Two rocking wheel carriers under a service robot, one on each side, swing by ±4° about one common cross axis. From the robot's middle plane, on each side, a 6.35 mm hanger plate with a 16 mm hole has its outer face at 132.2 mm, and the carrier's flanged bronze bushes, bored for a 5/8 inch journal with 0.05 mm of play, reach from 132.3 to 173.6 mm; each carrier must come off outward and keep about 0.1 mm of end play. Each carrier brings up to 750 N when a wheel hits a sill, floors are wiped wet now and then, and 60 sets are built a year.

A single shaft through both hangers keeps the two carriers in line and lets the hangers take plain forces. Two stubs would each need a stiff root.

The load acts 153 mm from the middle, 24 mm beyond the middle of the hanger. That makes 750 × 24 = 18,000 N mm, constant between the hangers. At 15.875 mm diameter the section modulus is 393 mm³, so the stress is 46 MPa, low for stainless steel 303.

Ground bar of that diameter already fits the bushes and doesn't rust when the floor is wiped. Its diameter needs no turning, but its ends do: a saw cut strays by some tenths of a millimetre, and a shaft 0.4 mm short would let the washers clamp the carriers against the hangers. The shop saws it 2 mm too long, faces both ends on the lathe to 347.4 ± 0.1 mm and taps them M8 in a jig, in holes 24 mm deep. The length puts the end faces 0.1 mm outside the bush flanges, so a washer screwed hard against the shaft retains the carrier without clamping it.

The model, in build123d:

```python
"""Bogie shaft."""

from build123d import *

def bores(places, diameter, depth=12, above=3):
    """Drilled holes under places."""
    return [place * Solid.make_cylinder(diameter / 2, depth + above, Plane.XY.offset(-depth)) for place in places]


def up(x, y, z):
    return Location((x, y, z))


def down(x, y, z):
    return Location((x, y, z), (180, 0, 0))


GEAR_Y = 172
SHAFT_D = 15.875
BUSH_FLANGE = (25.4, 1.6)
END_PLAY = 0.1
SHAFT_END = GEAR_Y + BUSH_FLANGE[1] + END_PLAY

with BuildPart() as shaft:
    Cylinder(SHAFT_D / 2, 2 * SHAFT_END)
    add(bores([up(0, 0, SHAFT_END), down(0, 0, -SHAFT_END)], 8, 24), mode=Mode.SUBTRACT)

result = shaft.part
```
